An air spring has two chambers, 1.09 litres below and 0.29 litres above, parted by a steel plate. Air forced through a small passage between them damps the spring. This part is that passage.

- Sits in an M5 thread through the 7.94 mm plate, 44 mm from the spring's axis
- Fitted from above; the chamber wall is 53.5 mm from the axis, and over this place the piston stays at least 20 mm above the plate
- All air must go through the passage, none round it
- Starting size of the passage: 0.8 mm; another size must be easy to fit while the piston is out
- Clean dry air at up to 690 kPa, which may stand on the lower side alone during filling
- 160 a year are needed

The passage may have to change after the first damping tests, so it is a screwed jet and not a hole in the plate. The 0.8 mm bore is still to be tested.

I turn it from 7.94 mm hexagon brass. The bar brings the spanner flats with it, brass drills cleanly at this size, and it forms no rust that could clog the jet.

Drilled right through the 10.5 mm length, a 0.8 mm hole would be 13 diameters deep. A 2 mm bore from below leaves only about 2.6 mm for the small drill.

The head seats on the plate and closes the way round the thread. A 1.6 mm long relief, 3.8 mm across, lies under it; without that, the thread's run-out would hold the head off its seat. The shank is 7.5 mm long and ends inside the plate. Air on the lower side alone lifts the jet with only 0.69 x 19.6, or 14 N.

CAD program (FreeCAD, mm):

```python
"""Orifice. An M5 jet between the air chambers."""

import math

import FreeCAD as App
import Part
from FreeCAD import Vector

JET_D, JET_BORE, JET_FLATS, JET_HEAD, JET_SHANK = 0.8, 2, 7.938, 3, 7.5
WELL_D = 30
KEY_THREAD = 33
RELIEF = {5: (3.8, 1.6), KEY_THREAD: (WELL_D, 3)}  # diameter and width behind a male thread


def disc(d, z0, z1):
    return Part.makeCylinder(d / 2, z1 - z0, Vector(0, 0, z0))


def hexagon(flats):
    radius = flats / 2 / math.cos(math.radians(30))
    angles = [math.radians(60 * i) for i in range(7)]
    points = [Vector(radius * math.cos(a), radius * math.sin(a), 0) for a in angles[:6]]
    return Part.Face(Part.makePolygon(points + [points[0]]))


neck, relief = RELIEF[5]
shank = disc(5, -JET_SHANK, -relief)
shank = shank.makeChamfer(0.6, [e for e in shank.Edges if abs(e.CenterOfMass.z + JET_SHANK) < 0.001])

jet = hexagon(JET_FLATS).extrude(Vector(0, 0, JET_HEAD))
jet = jet.fuse(disc(neck, -relief, 0)).fuse(shank).removeSplitter()
jet = jet.cut(disc(JET_BORE, -JET_SHANK, 0))
jet = jet.cut(Part.makeCone(JET_BORE / 2, 0, 0.3 * JET_BORE))
jet = jet.cut(disc(JET_D, 0, JET_HEAD))

result = jet.removeSplitter()
Part.show(result)
```
